Three doors on a wood-fired smoker each turn on two steel pins. This part is the fixed half of the hinge, and one size must serve all six places: 1,200 a year.

- The pin is 12 mm in diameter. A 20 mm thrust collar sits on it, with 64 mm of straight pin beyond.
- The pin's axis lies 11 mm off the steel that the part is welded to: a drum of 305 mm radius with its axis parallel to the pin, or a flat plate.
- The door is laid shut first. The part is then slid over the pin and welded where it lies.
- Load: up to 350 N across the pin; on the upright door, also 110 N end-on from the collar.
- Hot, outdoors, sooty, greased now and then. It must not bind.

A plain length of tube does this. With an outside diameter of 22 mm it rests on drum or plate exactly when its axis is 11 mm off, so it finds its own height over the pin and needs no jig. The round side leaves a natural groove along each edge for the weld.

Drawn tube with a 4.7 mm wall has a 12.6 mm bore. The 0.6 mm of play keeps the pin free through soot, heat and some weld distortion, and drawn tube is accurate enough to use unbored.

At 63 mm long it uses nearly all of the straight pin. The pressure is 350 / (12 x 63) = 0.5 MPa, little enough for greased mild steel without a bush. The square-sawn end gives the collar a full ring to bear on. I tumble off the burrs and keep paint out of the bore.

The model, in CadQuery:

```python
"""Hinge barrel."""

import cadquery as cq

BARREL_D = 22
BARREL_WALL = 4.7
BARREL_L = 63

result = (
    cq.Workplane("YZ")
    .circle(BARREL_D / 2)
    .circle(BARREL_D / 2 - BARREL_WALL)
    .extrude(BARREL_L)
)
```
